Needed: the piece by which a load port's lift carriage sets itself down on a slowly sinking pad while wafers are counted.

The carriage is an upright 12 mm aluminium plate that travels vertically. The pad carries a stop bolt that points up, with a urethane face 11.5 mm across. Take as datum the point on the carriage's front face that is level with the landing and directly behind the bolt. The bolt's axis is 35 mm in front of it. The carriage's face ends 8 mm outboard of the datum and 30 mm above it.

The bolt pushes up with 208 N at most: 128 N of carriage weight and 80 N from the lift's air. It lands once in every mapping run. The piece works on the room side of the wall at 5 to 30 °C and is wiped with alcohol. Yearly number: 400.

A plain block does this job: 44 mm long, 16 mm wide and 30 mm high, milled from 6061 and anodised. It fills the corner of the carriage's face. Its flat underside is the landing face and reaches 3 mm past the far edge of the bolt's pad, with 2 mm to spare on each side.

The push of 208 N at 35 mm makes 7.3 N m, which tries to open the joint at the bottom. The two M5 screws therefore sit low, 6.5 and 18.5 mm above the landing face. If the block tips about its upper edge, the lower screw pulls about 7,280 x 23.5/(23.5² + 11.5²) = 250 N, which is light for M5.

The screw holes are counterbored 14 mm deep from the front. That leaves 30 mm under the heads, so 40 mm screws reach 10 mm into the 12 mm plate.

The model, in CadQuery:

```python
"""Scan dog."""

import cadquery as cq

CLEARANCE = 5.5
COUNTERBORE = 9.5

SCAN_DOG_SIZE = (44, 16, 30)
grip = 30

reach, width, height = SCAN_DOG_SIZE
dog = cq.Workplane("XY").box(reach, width, height, centered=(False, True, False))

# Clearance holes; counterbored where the piece is thicker than the grip.
dog = (
    dog.copyWorkplane(cq.Workplane("YZ", origin=(reach, 0, 0)))
    .center(0, 12.5)
    .rarray(1, 12, 1, 2)
    .cboreHole(CLEARANCE, COUNTERBORE, reach - grip)
)

result = dog
```
